Under the lift-off lid of a household cleaning robot, a hole in the deck leads to a service socket. It has to stay shut against dust and drips, and a technician opens it now and then.

- Deck: 2.5 mm thick. Hole 22 × 14 mm with 3 mm corners.
- Round the hole, in the deck's top face: a recess 25 × 17 mm, 4 mm corners, 1 mm deep.
- The lid lies on the deck, so nothing may stand above the top face.
- At least 6 mm is free below the deck.
- It must stay in when the robot is carried upside down or shaken, and go back in after many openings.
- 50,000 a year.

The closure must hold itself in a plain hole and end flush, so I make it soft and slightly too large. It is silicone, pressed in a mould, which recovers after each opening.

A 1 mm flange of 24.6 × 16.6 mm fills the recess with 0.2 mm of play on each side and ends level with the deck. Below it a skirt of 22.4 × 14.4 mm is 0.2 mm larger than the hole on every side, and that squeeze both seals and holds. The skirt is 3 mm long. It passes the 1.5 mm of deck left under the recess and goes 1.5 mm beyond.

The skirt is hollow, with walls of 1.7 mm, so it can bend inward when pushed in; a solid block would have to be compressed. There is no pull tab, since it would stand under the lid. A thin blade in the gap round the flange lifts the plug.

The model, in CadQuery:

```python
"""Service plug; z = 0 is the deck's top face."""

import cadquery as cq

SERVICE_SIZE = (22, 14)


def pad(wide, high, radius, z0, z1):
    return (
        cq.Workplane("XY", origin=(0, 0, z0))
        .rect(wide, high)
        .extrude(z1 - z0)
        .edges("|Z")
        .fillet(radius)
    )


plug = pad(SERVICE_SIZE[0] + 2.6, SERVICE_SIZE[1] + 2.6, 4, -1, 0)
skirt = pad(SERVICE_SIZE[0] + 0.4, SERVICE_SIZE[1] + 0.4, 3, -4, -1).cut(
    pad(SERVICE_SIZE[0] - 3, SERVICE_SIZE[1] - 3, 1.5, -4, -1)
)

result = plug.union(skirt)
```
